Eight lines, four of 8 mm and four of 6 mm, enter the drive housing on one end of a cutting table's gantry from below, where spray and garnet fly. They pass an open-fronted notch 42 mm wide and 35 mm deep in an 8 mm aluminium wall, which a gasketed cover later closes along the front. The lines already carry connectors when fitted and must not slide as the gantry moves; 60 closures are needed a year.

Connectors rule out threading the lines through closed holes. A soft block with slits lets each be pushed in from the front, and the cover's gasket then closes the front mouths of the slits.

It is laser-cut from 8 mm EPDM sheet, as thick as the wall. EPDM stands water and air well, and at 60 a year a mould would not pay. The block is 42.6 mm wide, 0.3 mm over the notch on each side, so it grips before the sealant sets, and 35 mm deep to end level with the housing's rim.

Eight holes match the line diameters and stand in three rows at 11 mm pitch. That leaves at least 3 mm of rubber between neighbouring holes. One 0.6 mm slit per row runs from its rearmost hole to the front edge, so the rear lines go in first.

The squeeze alone doesn't shut the slits. The notch squeezes the block by only 0.6 mm, while the three slits together measure 1.8 mm, so about 0.4 mm of each would stay open from below into the housing. Once the lines are in, and before the block is pressed into the notch, each slit is therefore filled through the full 8 mm with the neutral-curing silicone sealant that beds the block.

The model, in CadQuery:

```python
"""Cable entry. Grips the lines that come up from below; they are pushed in through the slits, which are then filled with silicone sealant."""

import cadquery as cq

POST_H = 50
END_BOTTOM = -72
END_TOP = 338
END_RIM = -15
NOTCHES = [(-77, 77, END_TOP - 32, END_TOP + 16), (-82, -40, END_BOTTOM - 12, END_BOTTOM + 22)]
ENTRY_T, ENTRY_GRIP, ENTRY_SLIT = 8, 0.3, 0.6  # a rubber block closes the lower notch
ENTRY_HOLES = [(-72, -43, 8), (-72, -32, 8), (-72, -21, 6), (-61, -43, 6), (-61, -32, 8), (-61, -21, 6), (-50, -32, 6), (-50, -21, 8)]


def entry_block():
    """Lies flat: x runs across the notch, y forward to the housing's rim at y = -15, and z = 0 is the face inside the housing."""
    x0, x1 = NOTCHES[1][0] - ENTRY_GRIP, NOTCHES[1][1] + ENTRY_GRIP
    return (
        cq.Workplane("XY", origin=(x0, -POST_H, 0))
        .box(x1 - x0, END_RIM + POST_H, ENTRY_T, centered=False)
        .edges("|Z")
        .fillet(1)
    )


part = entry_block()
for x, y, d in ENTRY_HOLES:
    hole = cq.Workplane("XY", origin=(x, y, 0)).circle(d / 2).extrude(ENTRY_T)
    slit = cq.Workplane("XY", origin=(x, y, 0)).box(ENTRY_SLIT, END_RIM - y, ENTRY_T, centered=(True, False, False))
    part = part.cut(hole).cut(slit)

result = part
```
